- Holds 16 closed sample tubes while turning end over end at up to 20 rpm. Their contents must be visible.
- Datum: centre of the part, on the axis of rotation.
- Tubes: 10.8 mm diameter, 40 mm long, 3 g (1.5 and 2 mL), or 7.9 mm (0.5 mL). One size at a time is enough.
- Grip: rubber O-rings of 2.5 mm cord, 14.5 and 17 mm inside diameter. Users must be able to replace them.
- Ends: a gearwheel at one, a journal at the other, seated 163 mm apart. Each has a central M4 screw that enters 8.5 mm. The gearwheel also has a 2.9 mm peg, 2.5 mm long, 7.5 mm off the axis.
- Everything that turns stays within 50 mm of the axis.
- Drive torque up to 88 N mm, and 350 N mm if the rack jams and the motor stalls; lifted by hand.
- Mild detergent, short ethanol wipes.
- 2,000 a year.

Visible contents and undercut ring grooves point to cast acrylic, milled and polished. Annealing afterwards removes machining stress, which ethanol would turn into cracks.

The block is 163 x 40 x 40 mm. Each bore is 11.1 mm wide for 25.75 mm from one face, then a rounded shoulder narrows it to 8.1 mm at 29.2 mm, and it stays so to the other face. Turned over, the same 16 bores take the small tubes.

Four bores at 20 mm pitch surround a 15.5 mm middle bore, through which the O-rings go in. The grooves are 2.7 mm wide, centred 3.5 mm under each face, and break into the four bores. There the 14.5 mm ring overlaps a large tube by 0.86 mm, and the 17 mm ring a small one by 0.71 mm. One ring thus grips four tubes. Two notches at each mouth let a pick lift it out.

The price is a web of only 0.84 mm between middle and wide bores, and 0.55 mm at the bevelled mouth.

Each end is tapped M4, 9.6 mm deep, with a 3 mm hole for the peg.

The part in FreeCAD (millimetres):

```python
"""Block. The rack for tubes of 0.5 to 2 mL, annealed after machining. The rings grip a tube at any depth."""

from math import radians, tan
import FreeCAD as App
import Part
from FreeCAD import Vector

BLOCK_L, BLOCK_W = 163, 40
STATIONS, STATION_PITCH, TUBE_PITCH = 4, 40, 20
WIDE_D, WIDE_DEPTH, BOWL_R = 11.1, 30.5, 4.75  # hole for 1.5 and 2 mL tubes
NARROW_D = 8.1  # hole for 0.5 mL tubes
LEAD_IN, MIDDLE_D, NOTCH_W = 0.5, 15.5, 3.2
CORD, RING_DEPTH, GROOVE_W = 2.5, 3.5, 2.7
RING_BORES = {1: 14.5, -1: 17}  # under the wide mouths, and under the narrow ones
THREAD_D, TAP_DRILL, THREAD_DEPTH, DRILL_DEPTH = 4, 3.3, 9.6, 11
PEG_D, PEG_Y, PEG_DEPTH = 3, -7.5, 3
STATION_XS = [(i - (STATIONS - 1) / 2) * STATION_PITCH for i in range(STATIONS)]
TUBES = [(x + i * TUBE_PITCH / 2, j * TUBE_PITCH / 2) for x in STATION_XS for i, j in ((-1, -1), (-1, 1), (1, 1), (1, -1))]


def drilled(d, depth, mouth, inward):
    """A blind hole from mouth along inward that ends in the drill's point."""
    bore = Part.makeCylinder(d / 2, depth, mouth, inward)
    tip = Part.makeCone(d / 2, 0, d / 2 / tan(radians(59)), mouth + inward * depth, inward)
    return bore.fuse(tip)


def slot(length, width, centre):
    """A face with round ends, along x."""
    r = width / 2
    c = length / 2 - r
    a, b = centre + Vector(-c, -r, 0), centre + Vector(c, -r, 0)
    e, f = centre + Vector(c, r, 0), centre + Vector(-c, r, 0)
    return Part.Face(Part.Wire([
        Part.LineSegment(a, b).toShape(),
        Part.Arc(b, centre + Vector(length / 2, 0, 0), e).toShape(),
        Part.LineSegment(e, f).toShape(),
        Part.Arc(f, centre + Vector(-length / 2, 0, 0), a).toShape(),
    ]))


bowl = Part.makeCylinder(WIDE_D / 2, WIDE_DEPTH, Vector(0, 0, -WIDE_DEPTH))
bowl = bowl.makeFillet(BOWL_R, [min(bowl.Edges, key=lambda e: e.CenterOfMass.z)])

block = Part.makeBox(BLOCK_L, BLOCK_W, BLOCK_W, Vector(-BLOCK_L / 2, -BLOCK_W / 2, -BLOCK_W / 2))
block = block.cut([Part.makeCylinder(MIDDLE_D / 2, BLOCK_W, Vector(x, 0, -BLOCK_W / 2)) for x in STATION_XS])
block = block.cut([Part.makeCylinder(NARROW_D / 2, BLOCK_W, Vector(x, y, -BLOCK_W / 2)) for x, y in TUBES])
block = block.cut([bowl.translated(Vector(x, y, BLOCK_W / 2)) for x, y in TUBES])

for side, d in ((1, WIDE_D), (-1, NARROW_D)):
    face_z = side * BLOCK_W / 2
    inward = Vector(0, 0, -side)
    mouth_r = d / 2 + LEAD_IN * tan(radians(30))
    block = block.cut([Part.makeCone(mouth_r, d / 2, LEAD_IN, Vector(x, y, face_z), inward) for x, y in TUBES])

    # Each ring's groove breaks into the four bores round it; two notches let a pick under the ring
    groove_d = RING_BORES[side] + 2 * CORD
    groove_z = face_z - side * RING_DEPTH - GROOVE_W / 2
    block = block.cut([Part.makeCylinder(groove_d / 2, GROOVE_W, Vector(x, 0, groove_z)) for x in STATION_XS])
    block = block.cut([
        slot(groove_d + 0.5, NOTCH_W, Vector(x, 0, face_z)).extrude(inward * RING_DEPTH) for x in STATION_XS
    ])

    # Both ends are tapped M4 and have a hole for the gearwheel's peg
    end = Vector(side * BLOCK_L / 2, 0, 0)
    inward = Vector(-side, 0, 0)
    block = block.cut(Part.makeCylinder(THREAD_D / 2, THREAD_DEPTH, end, inward))
    block = block.cut(drilled(TAP_DRILL, DRILL_DEPTH, end, inward))
    block = block.cut(drilled(PEG_D, PEG_DEPTH, end + Vector(0, PEG_Y, 0), inward))

result = block.removeSplitter()
Part.show(result)
```
